- Connects one end of a resistance winding to a 0.8 mm terminal wire. One at each end of a ceramic core, 100,000 a year.
- Datum: the core's end face. The core is 28 x 3 mm with fully rounded edges.
- A ceramic support covers the first 4 mm of the core. It is open only on one broad face, for 9 mm either side of the centreline.
- The first turn is 10 mm from the end. The 0.15 mm resistance wire needs about 8 mm of length on the band, on the other broad face, on the terminal wire's side of the centreline.
- The terminal wire leaves the core's end at mid-thickness, 4.5 mm off the centreline. At one of the two ends, a second wire at full bus voltage leaves 4.5 mm off on the other side, from a 1 mm bore. Creepage to that bore: 6 mm.
- 1.01 A for 10 s, a little over 200 °C, in cement.

Stainless 304 takes welds to both wires and stays sound at 200 °C without plating. The band is stamped from 0.3 mm strip and formed as a slack ring. It is drawn tight on the core, and its 6 mm lap is welded.

- It is 4 mm wide and starts 5 mm from the core's end. That clears the support by 1 mm. Along the core and down to the second wire's bore, the creepage is 5 + 1 = 6 mm.
- The lap stops 6.5 mm from the centreline, clear of the resistance wire.
- A 4 mm tab runs out through the support's opening and turns up in front of the core. It stands 0.3 mm off the end face, so its bend clears the core's corner.
- A 0.9 mm hole takes the terminal wire. Beside it the tab has 0.93 mm², so 1.1 A/mm².

The model, in OpenSCAD:

```openscad
// Terminal band. Wraps the core, whose end is at x = 0, and laps over itself; slid on with slack, it is drawn tight and the lap is welded.
// The tab turns up in front of one bore and is the band's stop.

$fn = 96;
eps = 0.01;

LEAD_PITCH = 9;
CORE_WIDTH = 28;
CORE_THICK = 3;
STRIP = 0.3;
BAND_WIDTH = 4;
BAND_SETBACK = 5;
BAND_LAP = 6;
LAP_GAP = 0.02;
TAB_WIDTH = 4;
TAB_HOLE = 0.9;
FLAT = CORE_WIDTH - CORE_THICK;
SIDES = [-LEAD_PITCH / 2, LEAD_PITCH / 2];
slack = 0;

side = FLAT / 2 + slack / 2;
low = -CORE_THICK / 2;
under = low - STRIP / 2;
over = STRIP / 2 - low + slack;

// Radii of the bends, at the middle of the strip
inner = (over - under) / 2;
outer = (over + STRIP + LAP_GAP - under) / 2;

function arc(centre, r, from, to, steps = $fn / 2) =
    [for (i = [0 : steps])
        let (a = from + (to - from) * i / steps)
        centre + r * [cos(a), sin(a)]];

module band_profile() {
    inner_centre = [-side, under + inner];
    outer_centre = [side, under + outer];
    lap_end = side - BAND_LAP + (2 + PI) * slack;
    lap = under + 2 * outer;

    polygon(concat(
        // outer skin
        [[side, over + STRIP / 2]],
        arc(inner_centre, inner + STRIP / 2, 90, 270),
        arc(outer_centre, outer + STRIP / 2, -90, 90),
        [[lap_end, lap + STRIP / 2]],
        // inner skin
        [[lap_end, lap - STRIP / 2]],
        arc(outer_centre, outer - STRIP / 2, 90, -90),
        arc(inner_centre, inner - STRIP / 2, 270, 90),
        [[side, over - STRIP / 2]]
    ));
}

module tab_profile() {
    bend = [0, low + STRIP];

    polygon(concat(
        [[BAND_SETBACK + eps, low]],
        arc(bend, STRIP, 270, 180),
        [[-STRIP, -low], [-2 * STRIP, -low]],
        arc(bend, 2 * STRIP, 180, 270),
        [[BAND_SETBACK + eps, low - STRIP]]
    ));
}

module band() {
    translate([BAND_SETBACK, 0, 0])
        rotate([90, 0, 90])
            linear_extrude(BAND_WIDTH)
                band_profile();

    difference() {
        translate([0, SIDES[0], 0])
            rotate([90, 0, 0])
                linear_extrude(TAB_WIDTH, center = true)
                    tab_profile();
        translate([-2 * STRIP - eps, SIDES[0], 0])
            rotate([0, 90, 0])
                cylinder(h = 2 * STRIP + eps, d = TAB_HOLE);
    }
}

band();
```
